- Fixed rubbing face of a small holding brake
- A friction disc presses on it with 56 N, on a ring from 21 to 27 across, and drags it with up to 0.27 N·m
- Three M2 screws at 30°, 150° and 270° on a 31.8 circle clamp it against spacers 3.6 across
- A hub 15.4 across turns in its middle
- The motor's bore round it is 36.1
- With the brake released, only 0.1 of clearance is shared by the disc's two faces
- Dry, about 100 °C
- 50,000 a year

Flatness matters most: any bow comes out of a clearance of 0.1 mm and makes the released disc drag. The plate is stamped from DC01, then ground on both faces to 1.8 mm, tumbled and zinc plated.

Its outside is 35.4 mm, which passes the bore with 0.35 mm all round. The hole in the middle is 17 mm, 0.8 mm clear of the hub and well inside the rubbing ring.

At the screws, closed holes would leave a rim of only 0.7 mm, too thin to punch cleanly. So the three places are notches 2.2 mm wide, open to the edge. The clamped screws carry the drag, about 6 N each at 15.9 mm.

The part in FreeCAD (millimetres):

```python
"""Brake plate."""

import FreeCAD as App
import Part
from FreeCAD import Vector

BRAKE_PCD = 31.8
SPACERS = 3
FIRST_SPACER = 30
ARMATURE_D = 35.4
BRAKE_PLATE_BORE = 17
BRAKE_PLATE_T = 1.8
bore = BRAKE_PLATE_BORE
notch = 2.2
thickness = BRAKE_PLATE_T

disc = Part.makeCylinder(ARMATURE_D / 2, thickness)
disc = disc.cut(Part.makeCylinder(bore / 2, thickness))

# Round-bottomed notch along +X, open through the rim
x0 = BRAKE_PCD / 2
x1 = x0 + 6
p1 = Vector(x0, notch / 2, 0)
p2 = Vector(x0, -notch / 2, 0)
p3 = Vector(x1, -notch / 2, 0)
p4 = Vector(x1, notch / 2, 0)
profile = Part.Wire([
    Part.Arc(p1, Vector(x0 - notch / 2, 0, 0), p2).toShape(),
    Part.LineSegment(p2, p3).toShape(),
    Part.LineSegment(p3, p4).toShape(),
    Part.LineSegment(p4, p1).toShape(),
])
slot = Part.Face(profile).extrude(Vector(0, 0, thickness))

for i in range(SPACERS):
    disc = disc.cut(slot.rotated(Vector(0, 0, 0), Vector(0, 0, 1), i * 360 / SPACERS))

# Turn the first notch to its angle
disc.rotate(Vector(0, 0, 0), Vector(0, 0, 1), FIRST_SPACER)

result = disc
Part.show(result)
```
